- Closes the underside of a medical machine's housing, below mains and 24 V parts, and hides the screws there. It must resist flame and disinfectant.
- Datum: the front wall's rear face, on the centreline; x rearward, y sideways, in mm.
- It lies against a flat steel floor, 306 wide and 213 long. Weld beads line the front wall.
- M3 threads in the floor hold it: (16, ±60) and (164, ±78).
- Screw heads, 7.6 across and 2.2 high, hang at (54, ±20), (127, ±121) and (166, −58). A screw tip shows at (162, −69).
- Four studs with 7 mm nuts hang 7 down, at x 120 and 138, y ±38.
- A mains plug enters from the rear between y ±40, behind x = 186.
- A rubber pad is bonded underneath. The machine must drop between stops 282 apart.
- Load: up to 200 N, spread by the pad.
- 200 a year.

The studs set the thickness: they hang 7 mm down, so the tray is 8 mm thick and nothing stands out below. Flame-retardant ABS sheet is routed from both faces on a vacuum table. It needs no mould, which suits 200 a year.

- **Outline:** 280 mm wide, to pass between the stops with 1 mm each side. It starts 5 mm behind the front wall, clear of the weld. The rear corners have a 70 mm radius, and an 80 mm notch frees the mains plug.
- **Top face:** wells of 10 mm diameter and 3.5 mm depth swallow the screw heads and the screw tip.
- **Studs:** 10 mm holes right through.
- **Bottom face:** four counterbores, also 3.5 mm deep, sink the tray's own screws. Above each head 4.5 mm of plastic is left to clamp.
- **Lower edge:** a 1 mm chamfer helps the tray find its way between the stops.

The model, in FreeCAD:

```python
"""Tray. Closes the housing from below and hides the screw heads.

x is 206 more here than in the brief: the front wall's rear face lies at x = 206. z points up from the tray's underside.
"""

import math

import FreeCAD as App
import Part
from FreeCAD import Vector

CLEAR = {2: 2.4, 3: 3.4, 4: 4.5, 5: 5.3, 6: 6.4}  # clearance holes by thread
THIN_SHEET = 2
FRONT_X = 206  # where the housing begins
CORNER_X, CORNER_Y = 318, 52  # centre of the housing's round corners
BAY_X = 392
INLET_HALF = 42
TRAY_T, TRAY_HALF, TRAY_CORNER, TRAY_EDGE, TRAY_WELL, TRAY_SINK = 8, 140, 70, 1, 10, 3.5
TRAY_X = FRONT_X + 5  # clear of the front wall's weld
TRAY_SCREWS = [(x, side * y) for x, y in ((222, 60), (370, 78)) for side in (-1, 1)]
RECESS_X = 333
RECESS_Y = 121
RAIL_END = 252
THRUST_BLOCK_T = 16
BLOCK_SCREW_Y = 20
MOTOR_X = 316
MOUNTS = [(MOTOR_X + x, side * 38) for x in (10, 28) for side in (-1, 1)]
CLIP_AT = (368, -69)
EARTH_AT = (372, -58)
THRUST_SCREWS = [(RAIL_END + THRUST_BLOCK_T / 2, side * BLOCK_SCREW_Y) for side in (-1, 1)]
PILLARS = [(RECESS_X, side * RECESS_Y) for side in (-1, 1)]
UNDER_CHASSIS = [*THRUST_SCREWS, *PILLARS, EARTH_AT]  # M4 screws that come from below


def housing_plan(half, front, notch, corner):
    """The housing seen from above, at a half width; notch is the x at which the inlet's bay begins."""
    back = CORNER_X + half - CORNER_Y
    bay = INLET_HALF - THIN_SHEET
    r = 6  # the bay's inner corners
    diag = math.sqrt(0.5)

    def line(a, b):
        return Part.LineSegment(Vector(*a), Vector(*b)).toShape()

    def arc(a, b, c):
        return Part.Arc(Vector(*a), Vector(*b), Vector(*c)).toShape()

    corner_x, corner_y = back - corner, half - corner
    corner_mid_x, corner_mid_y = corner_x + corner * diag, corner_y + corner * diag
    bay_x, bay_y = notch + r, bay - r
    bay_mid_x, bay_mid_y = bay_x - r * diag, bay_y + r * diag

    return Part.Face(Part.Wire([
        line((front, -half), (corner_x, -half)),
        arc((corner_x, -half), (corner_mid_x, -corner_mid_y), (back, -corner_y)),
        line((back, -corner_y), (back, -bay)),
        line((back, -bay), (bay_x, -bay)),
        arc((bay_x, -bay), (bay_mid_x, -bay_mid_y), (notch, -bay_y)),
        line((notch, -bay_y), (notch, bay_y)),
        arc((notch, bay_y), (bay_mid_x, bay_mid_y), (bay_x, bay)),
        line((bay_x, bay), (back, bay)),
        line((back, bay), (back, corner_y)),
        arc((back, corner_y), (corner_mid_x, corner_mid_y), (corner_x, half)),
        line((corner_x, half), (front, half)),
        line((front, half), (front, -half)),
    ]))


tray = housing_plan(TRAY_HALF, TRAY_X, BAY_X, TRAY_CORNER).extrude(Vector(0, 0, TRAY_T))
tray = tray.makeChamfer(TRAY_EDGE, [e for e in tray.Edges if e.BoundBox.ZMax < TRAY_T / 2])

cuts = []
for x, y in (*UNDER_CHASSIS, CLIP_AT):
    cuts.append(Part.makeCylinder(TRAY_WELL / 2, TRAY_SINK, Vector(x, y, TRAY_T - TRAY_SINK)))
for x, y in TRAY_SCREWS:
    cuts.append(Part.makeCylinder(TRAY_WELL / 2, TRAY_SINK, Vector(x, y, 0)))
    cuts.append(Part.makeCylinder(CLEAR[3] / 2, TRAY_T, Vector(x, y, 0)))
for x, y in MOUNTS:  # for the nuts of the rubber mounts
    cuts.append(Part.makeCylinder(TRAY_WELL / 2, TRAY_T, Vector(x, y, 0)))

result = tray.cut(cuts)
Part.show(result)
```
